A robot's connector box is a folded sheet, open at both sides. This part closes one side; 600 are needed a year.

Depths are measured from the face that lies on the gasket, heights from the box's middle.
- The sheet is 1.5 mm steel and 180 mm long between the two closures.
- Its flanges lie at depth 0 to 1.5 and reach ±92.5.
- Its body stands at ±75 and rises to depth 76. The bends have a 3 mm outer radius at the lid and 1.5 mm where body meets flange.
- The closed box must stay within a gasket 190 wide, which is squeezed from 2 to 1.6 mm.
- The joint must keep out carton dust for good. It is never opened.

Since the joint is never opened, I weld it along the sheet's whole edge, and a flat plate of mild steel S235 is enough. It is laser-cut and needs no bend. At 3 mm it is twice the sheet's thickness, so the thin sheet's edge meets something that won't burn away. Two of them bring the box to 186 mm, inside the gasket's 190.

The outline follows the folded section: 150 high, 76 deep, with 3 mm corners at the lid, so the seam runs along a flush edge. At the gasket the plate widens to 185 to close the ends of the flanges. That foot is 4 deep, against the flange's 1.5. The 2.5 mm left standing gives the weld a corner to lie in, on the side away from the gasket. The plate's straight lower edge carries on the sealing face.

The model, in FreeCAD:

```python
"""Box end."""

import FreeCAD as App
import Part
from FreeCAD import Vector

DUCT_Z = (35, 220)
BOX_T = 1.5
BOX_BEND = 1.5
BOX_H = 150
BOX_DEEP = 76
BOX_END_T = 3
BOX_FLANGE = (DUCT_Z[1] - DUCT_Z[0]) / 2


def flipped(points):
    return [(-p[0], *p[1:]) for p in points[::-1]]


half = [(BOX_FLANGE, 0), (BOX_FLANGE, BOX_END_T + 1), (BOX_H / 2, BOX_END_T + 1, BOX_BEND), (BOX_H / 2, BOX_DEEP, BOX_BEND + BOX_T)]
points = half + flipped(half)
corners = [Vector(p[0], p[1], 0) for p in points]
end = Part.Face(Part.makePolygon(corners + corners[:1])).extrude(Vector(0, 0, BOX_END_T))
for u, v, r in [p for p in points if len(p) == 3]:
    middle = Vector(u, v, BOX_END_T / 2)
    end = end.makeFillet(r, [e for e in end.Edges if e.CenterOfMass.distanceToPoint(middle) < 0.01])

result = end
Part.show(result)
```
